In a robot hand's thumb, a link joins a rocker to the middle joint and bends it. Datum: the lower pin; u runs to the upper pin, v toward the palm side; mm.

- Two pins of 2.47 diameter, 26.4 apart.
- The lower pin lies between plates 3.1 apart, the upper one between cheeks 2.1 apart.
- Force up to 293 N, pull or push.
- At full bend, the edge of the next thumb segment comes to u 18.7, v 4.9 with its outer corner and to u 20.2, v 2.5 with its inner one, and must have at least 1 of room.
- With the thumb straight, the slot between the cheeks is open to view and to dirt. Fill it around u 14.4, out to at least v 3.5.
- Indoors, little grease. 200 a year.

A flat bar would carry the force; the segment's edge and the open slot give the link its shape. Both are matters of outline only, so it is laser-cut from 2 mm stainless 304 sheet, with its two holes reamed to 2.5 mm. The thickness leaves 0.05 mm on each side between the cheeks.

The ends are round, 4.8 mm across. Each has 1.15 mm of metal beside its hole: 293/(2 × 1.15 × 2) = 64 MPa.

On the palm side a belly rises to v 4.1 at u 14.4 and fills the slot. Above it, a hollow of 3 mm radius about u 20.4, v 4.4 takes the edge of the next segment. The outer corner has 2.6 mm of room and the inner one 1.1 mm, where 1 mm is needed. The inner corner sets the depth: with the hollow's centre at v 5.15, it would have only 0.3 mm. At the hollow the link is 3.8 mm wide. With the force 0.5 mm off the middle of that width, it carries 293/(3.8 × 2) + 6 × 293 × 0.5/(2 × 3.8²) = 69 MPa, little more than at its eyes.

The part in build123d (millimetres):

```python
"""Thumb drive link. Its belly fills the slot between the inner cheeks, and the hollow behind it takes the middle segment's lip."""

import math
from build123d import *

LENGTHS = {"standard": (38, 25), "long": (43, 33), "short": (29, 20)}  # root and middle segment
MIDDLE_Y = -3
EYE_Y = -11.2
EYE_Z = 8.5
LEVER_PIN = (-4.5, 6.3)  # drive link's pin in the cheeks
ROCKERS = {"finger": ((3.3, 10), (13.8, 2.1), 5), "thumb": ((4, 9.4), (12, 4.8), 7.5)}
STEP_D = 2.5
LINK_T = 2
ADD = Mode.ADD
CUT = Mode.SUBTRACT


def face_of(edges):
    face = Face(Wire([e for e in edges if e]))
    return face if face.normal_at().Z > 0 else -face


def line(a, b):
    return Edge.make_line(a, b) if (b - a).length > 1e-6 else None


def belt(wheels):
    """The outline of a band laid anticlockwise round circles (u, v, r); a negative radius is a hollow, 0 a corner."""
    ways = []
    for (u, v, r), (u2, v2, r2) in zip(wheels, wheels[1:] + wheels[:1]):
        ways.append(math.atan2(v2 - v, u2 - u) - math.asin((r2 - r) / math.hypot(u2 - u, v2 - v)))
    on = lambda w, a: Vector(w[0] + w[2] * math.sin(a), w[1] - w[2] * math.cos(a))
    edges = []
    for k, w in enumerate(wheels):
        turn = math.copysign((math.copysign(1, w[2]) * (ways[k] - ways[k - 1])) % math.tau, w[2])
        if w[2]:
            edges.append(Edge.make_three_point_arc(on(w, ways[k - 1]), on(w, ways[k - 1] + turn / 2), on(w, ways[k])))
        edges.append(line(on(w, ways[k]), on(wheels[(k + 1) % len(wheels)], ways[k])))
    return face_of(edges)


def disc(u, v, d):
    return Pos(u, v) * Face(Wire.make_circle(d / 2))


def plan(sketch, z0, z1, mode=ADD):
    """Extrudes a sketch in (x, y) from z0 to z1."""
    extrude(Plane.XY.offset(z0) * sketch, z1 - z0, dir=(0, 0, 1), mode=mode)


def flat_link(sketch, holes, thickness):
    with BuildPart() as link:
        plan(sketch, 0, thickness)
        for at, d in holes:
            plan(disc(*at, d), 0, thickness, CUT)
    return link.part


def kind_of(name):
    return "thumb" if name == "thumb" else "finger"


def drive_link_length(size):
    """size may also be "thumb"."""
    link_pin, root = ROCKERS[kind_of(size)][0], LENGTHS.get(size, LENGTHS["standard"])[0]
    return math.dist((EYE_Y + link_pin[0], EYE_Z + link_pin[1]), (MIDDLE_Y + LEVER_PIN[0], root + LEVER_PIN[1]))


size = "thumb"

length = drive_link_length(size)

result = flat_link(belt([(0, 0, 2.4), (length, 0, 2.4), (length - 6, 4.4, -3), (length - 12, 1.8, 2.3)]), [((0, 0), STEP_D), ((length, 0), STEP_D)], LINK_T)
```
